Background: a toy mouse's hard head needs a soft coat over its crown and cheeks, through which the features of the face are fixed. 100,000 a year. Datum in mm: the head's axis, y up, z forward from its rear rim.

- Head: an egg of radius 25 at the rim and 38 long, its tip 7 below the axis.
- Below y −8.5 a white chin cover is sewn on.
- The rim turns against the body's coat at every charge.
- Eye stems, 3.4 thick, pass at x ±9.6, y 5.6, z 39.2, along (±0.27, 0.36, 0.89).
- Ears: each has a soft root about 13 across, centred at x ±17.8, y 18.5, z 21.4. A cat may pull an ear with 50 N.
- A felt nose, about 11 wide, sits at y −8.3, z 37.8, on the chin's seam; its hem is sewn in.
- The head may be 70 wide at most.

The coat has to follow an egg without folds and still hold the ears, so it is brown plush stretched and set over a pad of the head's shape. At 4.3 mm thick it brings the head to about 60 mm across.

Its rear edge stays 0.2 mm clear of the rim, so it does not rub on the body's coat. The lower edge follows the chin's seam at y −8.5.

The openings are cut after forming, where stretching can no longer shift them. The eye stems get 3.5 mm holes, a close fit that the eyes cover. Each ear is let into a 13 mm hole and not sewn onto the surface. The stitches then run all round the root, and a 50 N pull spreads to 50 / (π x 13) = 1.2 N/mm. The seam's strength has to be tested.

For the nose, two 7 mm holes, 4 mm apart, run together into a notch at the seam, which takes the hem.

The model, in CadQuery:

```python
"""Head fur."""

import math
import cadquery as cq

SHELL_R = 25
FUR = 4.3
GLUE, SEAM = 0.05, 0.2  # glue line under the plush; the coat's rear edge from the head's rim
CHIN_Y = -8.5
HEAD = dict(half=SHELL_R, top=SHELL_R, bottom=-SHELL_R, length=38, tip=-7, taper=0, fullness=(2.4, 2.15, 2))
LOCKS = ((23, 900, 0.1), (31, -700, 0.12), (38, 1100, 0.12), (45, -1000, 0.12), (53, 300, 0.1))
EYE_AT, EYE_LOOK = (9.6, 5.6, 39.2), (0.27, 0.36, 0.89)
EYE_HOLE = 3.5
EAR_HOLE, EAR_HOLE_AT, EAR_HOLE_LOOK = 13, (17.8, 18.5, 21.4), (0.6, 0.71, 0.37)  # each ear's root is let into the plush and sewn round
NOSE_AT = (0, -8.3, 37.8)
NOSE_DROOP = 12
NOSE_NOTCH_D, NOSE_NOTCH_X = 7, 2  # the nose's hem is sewn into a notch of two holes in the chin's seam
FAR = 100


def sin(degrees):
    return math.sin(math.radians(degrees))


def cos(degrees):
    return math.cos(math.radians(degrees))


def egg(half, top, bottom, length, tip, taper, fullness, base=0):
    """The surface of an egg: t runs from its base (0) to its tip (1), the angle round it."""

    def point(t, angle):
        u = sin(90 * t)
        side, above, below = ((1 - u**n) ** (1 / n) for n in fullness)
        y0, y1 = tip + (bottom - tip) * below, tip + (top - tip) * above
        return cq.Vector(half * side * cos(angle) * (1 - taper * sin(angle)), (y0 + y1) / 2 + (y1 - y0) / 2 * sin(angle), base + length * u)

    return point


head = egg(**HEAD)


def form(point, out=0, locks=(), rows=16):
    """The solid that stands out from a surface, lofted through rings. The waves of the locks beat against each other, so that the pile lies in staggered tufts."""
    half, rings = 2 * max([count for count, _, _ in locks], default=10), []
    for i in range(rows + 1):
        t, ring = 0.97 * i / rows, []
        for j in range(2 * half):
            angle = 180 * j / half - 90
            p = point(t, angle)
            across, along = point(t, angle + 0.01) - p, point(t + 1e-4, angle) - p
            tuft = sum(high * sin(count * (angle + 40) + drift * t) for count, drift, high in locks) * (1 - (i / rows) ** 4) ** 2
            ring.append(p + across.cross(along).normalized() * (out + tuft))
        if i in (0, rows):
            z = ring[0].z if i else point(0, 0).z
            ring = [cq.Vector(p.x, p.y, z) for p in ring]
        rings.append(cq.Wire.assembleEdges([
            cq.Edge.makeSpline(side, parameters=list(range(half + 1)))
            for side in (ring[:half + 1], ring[half:] + ring[:1])]))
    return cq.Solid.makeLoft(rings)


def face_plane(side, at, look):
    """On the fur's face, z looking out."""
    return cq.Plane(origin=(side * at[0], *at[1:]), normal=(side * look[0], *look[1:]))


NOSE = cq.Location(NOSE_AT, (NOSE_DROOP, 0, 0))
FUR_HOLES = [hole for side in (1, -1) for hole in (
    (face_plane(side, EYE_AT, EYE_LOOK), EYE_HOLE),
    (face_plane(side, EAR_HOLE_AT, EAR_HOLE_LOOK), EAR_HOLE),
    (cq.Plane(NOSE * cq.Location((side * NOSE_NOTCH_X, 0, FUR))), NOSE_NOTCH_D))]

coat = cq.Workplane("XY", origin=(0, CHIN_Y, SEAM)).box(2 * FAR, FAR - CHIN_Y, FAR - SEAM, centered=(True, False, False))
fur = (
    cq.Workplane(obj=form(head, FUR, LOCKS, 28))
    .intersect(coat)
    .cut(cq.Workplane(obj=form(head, GLUE)))
)
for plane, d in FUR_HOLES:
    fur = fur.cut(cq.Workplane(plane).cylinder(4 * FUR, d / 2))

result = fur
```
